If a column fitting leaks in the oven, the solvent must leave through the floor and not soak the insulation. This part collects it and leads it out.

The oven's floor has a 12 mm hole, our origin. The hole goes through 15 mm of sheet, foam and sheet, and the liquid must drip free below into another tray. Two lines of 1.6 mm, one to the column and one to waste, pass through the hole too. On the floor there is room from 30 mm left to 47.5 mm right, and from 18.5 mm in front to 92.5 mm behind. The left wall meets the floor in a bend of 1.5 mm inner radius, and the floor ends 2 mm before the rear wall. An aluminium block hangs 15 mm above the floor. The front and the right side are the door's opening. The door's soft seal closes on its edges and reaches 10 mm above the floor, and spray running down the door and over the seal should land in the tray too. The air is at up to 80 °C, and a cut-out acts at 110 °C. 1,500 a year.

The tray carries no load, so polypropylene can stand the 80 °C and resists the solvents. I mould tray and spout as one piece, because a joint there would leak into the foam.

The tray is 74.5 x 108 mm at its foot and 9 mm high, with 1.6 mm walls that lean out slightly for draft. That keeps 6 mm under the block. It stands 2.5 mm from the left and rear walls, clear of the left one's bend and just short of the floor's rear edge, and comes within 0.5 mm of the door's opening to catch the spray. The rim leans out to 0.05 mm from the opening, and at 80 °C it grows about 0.3 mm past it on the right, into the soft seal, which gives.

The spout passes through all 15 mm and ends 2 mm below, so that drops fall free. It tapers from 11.6 to 11.1 mm outside, which suits the 12 mm hole and locates the tray. Its bore is about 8 mm, so the two lines pass and leave some 45 mm² for the liquid. The floor is level, so a thin film stays behind after a leak.

The model, in build123d:

```python
"""Oven tray, in the machine's coordinates: the middle of the floor's hole is at x 345, y 90, and the floor's upper face at z 145."""

from build123d import *

CUT = Mode.SUBTRACT
WIDTH = 410
SHEET = 1.5
CHASSIS_Y = 54
BULKHEAD_X = 300
FOAM = 12
SKIN_T = 1
SEAL_GAP = 3
SKIN_X = WIDTH - SHEET - FOAM
SKIN_Y = CHASSIS_Y + SHEET + FOAM
OVEN_Z, OVEN_Y, OVEN_RIGHT = (130, 584), (SKIN_Y + SKIN_T + SEAL_GAP, 196), SKIN_X - SKIN_T - SEAL_GAP
LINER_Y, LINER_Z = (OVEN_Y[0], OVEN_Y[1] - FOAM), (OVEN_Z[0] + SHEET + FOAM, OVEN_Z[1] - SHEET - FOAM)
OVEN_X = BULKHEAD_X + SHEET + FOAM
LINER_T = 1.5
OVEN_FLOOR_WAY = (345, 90)


def rod(d, z0, z1, at=((0, 0),), mode=Mode.ADD, tip=None):
    """Cylinders along z of each place; with tip, cones that end in that diameter at z1."""
    with Locations(*at), Locations((0, 0, (z0 + z1) / 2)):
        if tip is None:
            Cylinder(d / 2, abs(z1 - z0), mode=mode)
        else:
            Cone(*((d / 2, tip / 2) if z1 > z0 else (tip / 2, d / 2)), abs(z1 - z0), mode=mode)


def oblong(plane, u, v, radius=0):
    with BuildSketch(plane) as outline, Locations((sum(u) / 2, sum(v) / 2)):
        RectangleRounded(u[1] - u[0], v[1] - v[0], radius) if radius else Rectangle(u[1] - u[0], v[1] - v[0])
    return outline.sketch


def inset(span, by):
    return span[0] + by, span[1] - by


def slab(plane, u, v, depth, radius=0, shrink=0, mode=Mode.ADD):
    """A rounded rectangle drawn along the plane's normal; its far end is smaller by shrink all round."""
    if shrink:
        loft([oblong(plane, u, v, radius), oblong(plane.offset(depth), inset(u, shrink), inset(v, shrink), radius and max(radius - shrink, 0.5))], ruled=True, mode=mode)
    else:
        extrude(oblong(plane, u, v, radius), depth, dir=plane.z_dir, mode=mode)


OVEN_TRAY_Z, OVEN_TRAY_WALL = LINER_Z[0] + LINER_T, 1.6


def oven_tray_body(wall=0):
    """Under the columns' fittings; with wall, the room inside it. Its spout drips into another tray, below the floor."""
    with BuildPart() as body:
        slab(Plane.XY.offset(OVEN_TRAY_Z + wall), inset((OVEN_X + 4, OVEN_RIGHT - 0.5), wall), inset((LINER_Y[0] + 0.5, LINER_Y[1] - 4), wall), 9 - wall, 4 - wall, -0.05 * (9 - wall))
        rod(11.6 - 2 * wall, OVEN_TRAY_Z + wall, OVEN_Z[0] - 2, [OVEN_FLOOR_WAY], tip=11.1 - 2 * wall)
    return body.part


with BuildPart() as tray:
    add(oven_tray_body())
    add(oven_tray_body(OVEN_TRAY_WALL), mode=CUT)

result = tray.part
```
